On top of a robot's cast elbow is a service opening with a moulded lid. Design the seal for it; the arm has to pass IP65 in coolant spray.

From the lid's centre, x along the forearm, in mm: the lid is 146 × 76 with 8 mm corners. The opening runs from x = -62 to 66 and y = -32 to 32. Six M3 screws stand at x = -60, 2 and 64, y = ±32. At each of them the casting has a boss of radius 4.2 that juts into the opening. The lid has a stand-off round each screw, 5.6 in diameter and 1.4 high, which lands on the boss. The lid is a shell: it meets the seal with a rim 2.2 mm wide, and with a boss of radius 5.4 round each screw. The screws have no sealing washers. The lid is opened for every cable job. 1,500 a year.

With the gap held at 1.4 mm by the stand-offs, I choose 2 mm closed-cell foam, squeezed by 30%. It is stuck to the lid, so it comes off with it and cannot fall into the elbow.

The land is only 6 mm wide along the long sides. A band 4 mm wide, flush with the lid's edge, stays on it with 2 mm to spare. The lid's rim squeezes only the outer 2.2 mm of the band; the inner 1.8 mm lies free.

The screws stand right at the opening's edge, and with no washers the foam itself must seal round them. The band therefore swells to a radius of 6.7 mm at each screw, round a 5.8 mm hole that slips over the stand-off. On the side toward the opening, the boss backs only 1.3 mm of that ring. This is the weakest part of the seal, and the first place to look in a spray test.

The outline is cut from sheet on a steel-rule die.

The part in build123d (millimetres):

```python
"""Elbow gasket. The lid's centre is at x = 70, y = 0; z = 0 is the face that lies on the casting."""

import math
from build123d import *

CLEAR = {3: 3.4, 4: 4.5, 5: 5.5, 6: 6.6, 8: 9, 10: 11}
GASKET_FREE = 2
STAND_OFF = {3: 5.6, 4: 7}


def polar(radius, angle, centre=(0, 0)):
    return centre[0] + radius * math.cos(math.radians(angle)), centre[1] + radius * math.sin(math.radians(angle))


def grid(us, vs):
    return [(u, v) for u in us for v in vs]


def oblong(u0, u1, v0, v1, r):
    """The corner circles of a rounded rectangle."""
    return [(u0 + r, v0 + r, r), (u1 - r, v0 + r, r), (u1 - r, v1 - r, r), (u0 + r, v1 - r, r)]


def outline(circles, grow=0.0):
    """The face that a taut band takes round circles (u, v, r), anticlockwise. A negative r is a hollow."""
    if len(circles) == 1:
        u, v, r = circles[0]
        return Face(Wire.make_circle(r + grow, Plane((u, v, 0))))
    rings = [(u, v, r + grow) for u, v, r in circles]
    normals = [math.degrees(math.atan2(b[1] - a[1], b[0] - a[0]) - math.acos((a[2] - b[2]) / math.dist(a[:2], b[:2])))
               for a, b in zip(rings, rings[1:] + rings[:1])]
    edges = []
    for k, (ring, then) in enumerate(zip(rings, rings[1:] + rings[:1])):
        turn = (normals[k] - normals[k - 1]) % 360 - (360 if ring[2] < 0 else 0)
        arc = [polar(ring[2], normals[k - 1] + turn * share, ring) for share in (0, 0.5, 1)]
        edges += [Edge.make_three_point_arc(*arc), Edge.make_line(arc[2], polar(then[2], normals[k], then))]
    return Face(Wire(edges))


ELBOW_COVER = oblong(-3, 143, -38, 38, 8)
ELBOW_COVER_SPOTS = grid((10, 72, 134), (-32, 32))
circles = ELBOW_COVER
wide = 4
spots = ELBOW_COVER_SPOTS
screw = 3
notch = ()

with BuildSketch() as window:
    add(outline(circles, -wide))
    with Locations(spots):
        Circle(CLEAR[screw] / 2 + 5, mode=Mode.SUBTRACT)
with BuildPart() as sheet:
    with BuildSketch():
        add(outline(circles))
        add(window.sketch, mode=Mode.SUBTRACT)
        if notch:
            add(outline(notch), mode=Mode.SUBTRACT)
        with Locations(spots):
            Circle(STAND_OFF[screw] / 2 + 0.1, mode=Mode.SUBTRACT)
    extrude(amount=GASKET_FREE)

result = sheet.part
```
